- Job: shut the drain openings in the floor of a pool robot while its pump sucks, and let the water out when the robot stands on land.
- Datum: underside of the floor, at the middle of a row of four holes.
- Floor: ABS, 3.5 mm thick. The holes are 4 mm across, at 24 and 72 mm to each side, and are there to hold the part.
- Above the holes: the bottom of the basket, 3.5 mm over the floor's upper face.
- Openings: seven in a row, 24 mm apart, each 16 mm long and 19 mm wide; the row's centre line lies 19 mm behind the holes.
- The ground is 16 mm below the datum.
- Load: up to 0.05 bar of suction from above; only the weight of the water opens it.
- Chlorinated or salt water, and sun.
- Fitted by hand, without tools.
- 30,000 a year.

Suction from above means that the part can be a plain leaf under the floor: the pump pulls it shut and the water's weight bends it open, with no hinge or spring. EPDM stands chlorine and sun and stays supple.

The leaf is 35 x 174 mm. It overlaps the openings by 4 mm at its free edge and 5.5 mm at each end. At 0.05 bar one opening pulls with 0.005 N/mm² x 304 mm² = 1.5 N, which a 1.5 mm leaf carries across a 16 mm gap.

Four plugs moulded onto it hold it. Their shanks are 3.9 mm for the 4 mm holes, and a 5.2 mm barb snaps out above the 3.5 mm floor. Each barb tapers to 2 mm at its tip, so that it finds its way into the hole. The tip ends 3 mm above the floor, which leaves 0.5 mm under the basket. The barbs are undercuts, but in a rubber mould they simply strip out of the cavity, so no slides are needed.

The part in FreeCAD (millimetres):

```python
"""Drain flap."""

import FreeCAD as App
import Part
from FreeCAD import Vector

TUB_WALL = 3.5
PLUG_D, PLUG_YS = 4, (-72, -24, 24, 72)


def turned(*profile):
    """A solid of revolution about z from corners (r, z)."""
    points = [Vector(r, 0, z) for r, z in profile]
    face = Part.Face(Part.makePolygon(points + points[:1]))
    return face.revolve(Vector(0, 0, 0), Vector(0, 0, 1), 360)


def plugs(wall, ys=PLUG_YS):
    """Push-in plugs that stand on z = 0 and pass a wall."""
    plug = turned((0, 0), (PLUG_D / 2 - 0.05, 0), (PLUG_D / 2 - 0.05, wall), (PLUG_D / 2 + 0.6, wall), (PLUG_D / 2 + 0.6, wall + 0.6), (1, wall + 3), (0, wall + 3))
    return [plug.translated(Vector(0, y, 0)) for y in ys]


length = 35
width = 174
wall = TUB_WALL
ys = PLUG_YS

leaf = Part.makeBox(length, width, 1.5, Vector(-4, -width / 2, -1.5))
leaf = leaf.makeFillet(4, [e for e in leaf.Edges if e.BoundBox.ZLength > 1])
leaf = leaf.fuse(plugs(wall, ys)).removeSplitter()

result = leaf
Part.show(result)
```
